Nine of these carry and centre the turning drum of a feed pushing robot, so we need 3,600 a year.

Each runs on a stainless ring: six on its flat faces, with up to 1.0 kN, and three inside its 940 mm bore, on an edge 9 mm wide, with up to 1.4 kN. The roller's axis can be set 33 to 37 mm from the running surface. It turns at about 70 rpm on a sealed 6204 bearing, 20 by 47 by 14 mm, whose inner ring sits on a fixed pin. The bearing has to stay in place with no help from the pin side. Along the axis there are at least 46 mm between the pin's seat and the next part, bolt head included.

Feed dust gets everywhere, grease is not allowed, and the barn goes from -20 to 40 °C.

Dry running on stainless steel, in dust, points to a plastic tread: acetal, turned from bar. The diameter is 70 mm, which puts the axis at 35 mm, the middle of its adjustment.

The hardest case is the 9 mm edge. With 1.4 kN the line contact works out at about 65 MPa; on the flat faces, with 22 mm of tread, 1.0 kN gives about 37 MPa. The flat faces stay well below acetal's yield, but the edge comes up to it, so its wear is to be tested.

The roller is 24 mm wide. The bearing goes in from one side against a 4 mm lip with a 40 mm opening, and a 47 mm circlip in a 1.85 mm groove closes the other side. The seat is bored to 46.8 mm. At 40 °C acetal grows about 0.09 mm more than the steel there, so the 0.2 mm press still grips. Tread and seat are cut in one set-up, so that they run true. The edges have 1 mm chamfers.

CAD program (CadQuery, mm):

```python
"""Drum roller."""

import cadquery as cq

ROLLER_D, ROLLER_W, ROLLER_LIP, ROLLER_THROAT = 70, 24, 4, 40
BEARING_OD = 47
BEARING_W = 14
CIRCLIP_D = 49.5
CIRCLIP_GROOVE = 1.85
BEARING_PRESS = 0.2

seat = BEARING_OD - BEARING_PRESS

circlip_groove = (
    cq.Workplane("XY", origin=(0, 0, ROLLER_LIP + BEARING_W))
    .circle(CIRCLIP_D / 2)
    .extrude(CIRCLIP_GROOVE)
)

wheel = (
    cq.Workplane("XY")
    .circle(ROLLER_D / 2)
    .extrude(ROLLER_W)
    .edges("%CIRCLE")
    .chamfer(1)
    .faces(">Z")
    .workplane(origin=(0, 0, ROLLER_W))
    .cboreHole(ROLLER_THROAT, seat, ROLLER_W - ROLLER_LIP)
    .faces(">Z")
    .edges(cq.selectors.RadiusNthSelector(0))
    .chamfer(1)
    .cut(circlip_groove)
)

result = wheel
```
